- Closes the gap at the back of a metal band round the edge of a clear dome.
- Datum: the dome's axis and the band's lower edge.
- Band: 16 high, 1 thick, outer radius 390. It is open at the back. Each end runs 12 past its last screw, which leaves a gap of about 384 along the arc. Its holes for these two screws are slots with 10 of travel, so an end runs 7 past on the largest dome and 17 on the smallest.
- Screws: M4 with 7.6 mm heads, one near each end of the band, 60 degrees apart, 9 above the lower edge. They go on through band and dome into fixed blocks.
- The dome's radius may be up to 2 larger or smaller, and the band follows it. The screws' angles stay.
- Load: the screws' clamping, and visitors' hands, so no corner may stand off.
- One a year, indoors.

The dome's size is not known until it is made, so the closer has to fit a range. Over the 30 degrees from its middle to each screw, a change of 0.5% either way shifts the hole by about 1 mm each way. Each hole is therefore a slot, 4.5 wide with 2 mm of travel along the arc. The 7.6 mm screw head still covers its width.

The strip is 1 mm 5052-H32, the same height as the band so that the edges line up. It is laser-cut flat with its slots, then rolled to an inner radius of 390 to lie on the band. At 1 mm the screws can pull it to a slightly different radius.

It runs 12 past each screw, about 433 in all. With the band's own 12 that makes a 24 mm lap at each end, with the screw in its middle holding both layers down. On the largest dome 11 and 7 leave a lap of 18, and on the smallest 13 and 17 make 30, so the gap stays closed over the whole range.

The part in CadQuery (millimetres):

```python
"""Band closer."""

import math
import cadquery as cq

DOME_R = 389
DOME_SCATTER = 0.005                               # of the dome's size, either way: 2 on the radius
BAND_T, BAND_Z, BAND_H, BAND_END = 1, 852, 16, 12
CLOSER_SCREWS = (60, 120)
RIM_SCREW_Z = 861
CLEAR = {3: 3.4, 3.5: 3.8, 4: 4.5, 5: 5.5, 6: 6.6, 8: 9, 10: 11}


def band_travel(screws, angle):
    """How far a screw may lie along its slot, when the dome's girth strays either way from the strip's middle."""
    return round(2 * DOME_SCATTER * DOME_R * math.radians(abs(angle - (screws[0] + screws[-1]) / 2)))


r = DOME_R + BAND_T
screws = CLOSER_SCREWS

end = math.degrees(BAND_END / r)
p = (
    cq.Workplane("XZ")
    .moveTo(r, 0)
    .rect(BAND_T, BAND_H, centered=False)
    .revolve(screws[-1] - screws[0] + 2 * end, (0, 0), (0, 1))
    .rotate((0, 0, 0), (0, 0, 1), screws[0] - end)
)
for a in screws:
    slot = (
        cq.Workplane("YZ", origin=(r, 0, RIM_SCREW_Z - BAND_Z))
        .slot2D(band_travel(screws, a) + CLEAR[4], CLEAR[4])
        .extrude(2 * BAND_T, both=True)
        .rotate((0, 0, 0), (0, 0, 1), a)
    )
    p = p.cut(slot)

result = p
```
